Each wing panel of our foam aeroplane ends at the centre line in a rib, which is glued to the 4.8 mm foam wall at its end and meets the rib of the other panel face to face. One flat piece must serve both sides: 10,000 a year.

From the leading edge, at the underside's level, with x aft and y up:
- The panel's end is flat below and curves up to a nose 8 mm high. Its top is about 25 mm high at x = 52, 26 at 72, 21 at 150 and 180, and 24 at the rear end, x = 212.
- A 9.8 mm joiner tube slides through at (70, 15). The 12 mm spar round it ends against the rib.
- A 4 mm pin passes through at (176, 5.5) and keeps both panels at the same angle. With the ailerons fully opposed in a dive it pushes across its hole with up to 10 N.

The panels are joined and parted at every outing. The rib has 2 mm of length along the span.

This face rubs against its twin at every outing and has to hold a pin in line, which foam would not do for long. Birch plywood, 2 mm thick, fills the space given. It is laser cut, so the curved outline needs no tool of its own, and a flat piece serves left and right alike.

The pin's 10 N bears on 4 × 2 mm of wood, or 1.3 MPa. Its hole is 4.3 mm, for a sliding fit.

The joiner's hole is 10.2 mm. That clears the 9.8 mm tube but is smaller than the 12 mm spar, so the rib covers the spar's end.

Two rounded slots, 11 mm high and 36 and 64 mm long, lighten the rest. They stop 9 and 11 mm short of the joiner's hole and leave a strip of about 7.5 mm along the bottom.

The model, in build123d:

```python
"""Root rib. Lies flat: x along the chord, y up.

The constants and the wing's sections keep the wing's own axes: x along the span, y aft, z up.
"""

from functools import cache
from build123d import *

WING_SKIN = 3.5
RIB = 2
WING_ROWS = [(RIB, 0, 244, 0), (480, 0, 244, 0), (770, 31, 256, 6.5)]
EDGE = 3  # trailing edges
WING_SLOPE = 0.19  # of the flat rear third of the upper side
GUARD_AT = (55, 225)
CENTRE_CUT = [(-1, 212), (45, 212), (46, GUARD_AT[1]), (66, GUARD_AT[1]), (140, 245), (140, 260), (-1, 260)]
FAIRING_ROWS = [(120, 18, 17), (150, 24, 20), (180, 33, 21), (220, 44, 25)]  # y, half width, top
FAIRING_BASE = 5
SPAR_AT = (70, 15)
JOINER_D = 10
ROOT_SLOTS, ROOT_SLOT = ((38, 36), (118, 64)), (11, 13)  # y and length; height and z
PIN_D = 4
PIN_AT = (176, WING_SKIN + 2)


def wing_nose(chord):
    return EDGE / 2 + 0.027 * chord


def wing_chin(x, front, rear, rise):
    """From the flat underside up to the nose."""
    nose = wing_nose(rear - front)
    return Edge.make_bezier(*((x, front + share * (rear - front), rise + z) for share, z in ((0.18, 0), (0.06, 0), (0, nose / 4), (0, nose))))


def wing_section(x, front, rear, rise):
    """A flat-bottomed cambered section, 11% thick."""
    chord = rear - front
    at = lambda share, z: Vector(x, front + share * chord, rise + z)
    nose, knee = wing_nose(chord), EDGE + 0.32 * chord * WING_SLOPE
    upper = Edge.make_bezier(at(0, nose), at(0, nose + 1 + 0.038 * chord), at(0.17, EDGE + 0.116 * chord), at(0.43, knee + 0.25 * chord * WING_SLOPE), at(0.68, knee))
    lower = wing_chin(x, front, rear, rise)
    return Wire([upper, *Wire.make_polygon([at(0.68, knee), at(1, EDGE), at(1, 0), lower @ 0], close=False).edges(), lower])


@cache
def wing_fairing():
    """The rise of the wing's centre into the motor hump."""
    wires = []
    for y, half, top in FAIRING_ROWS:
        left, right = Vector(half, y, FAIRING_BASE), Vector(-half, y, FAIRING_BASE)
        lift = Vector(0, 0, (top - FAIRING_BASE) * 4 / 3)
        wires.append(Wire([Edge.make_bezier(left, left * 0.92 + right * 0.08 + lift, right * 0.92 + left * 0.08 + lift, right), Edge.make_line(right, left)]))
    return Solid.make_loft(wires)


root = Face(wing_section(*WING_ROWS[0]))
rise = wing_fairing().split(Plane.YZ.offset(RIB)).faces().filter_by(Plane.YZ)[0]
with BuildPart() as part:
    with BuildSketch():
        add([Plane.YZ.offset(RIB).to_local_coords(face if face.normal_at().X > 0 else -face) for face in (root, rise)])
        with Locations((CENTRE_CUT[0][1], 0)):
            Rectangle(60, 80, align=(Align.MIN, Align.CENTER), mode=Mode.SUBTRACT)
        with Locations(SPAR_AT):
            Circle(JOINER_D / 2 + 0.1, mode=Mode.SUBTRACT)
        with Locations(PIN_AT):
            Circle(PIN_D / 2 + 0.15, mode=Mode.SUBTRACT)
        for y, long in ROOT_SLOTS:
            with Locations((y, ROOT_SLOT[1])):
                SlotOverall(long, ROOT_SLOT[0], mode=Mode.SUBTRACT)
    extrude(amount=RIB)

result = part.part
```
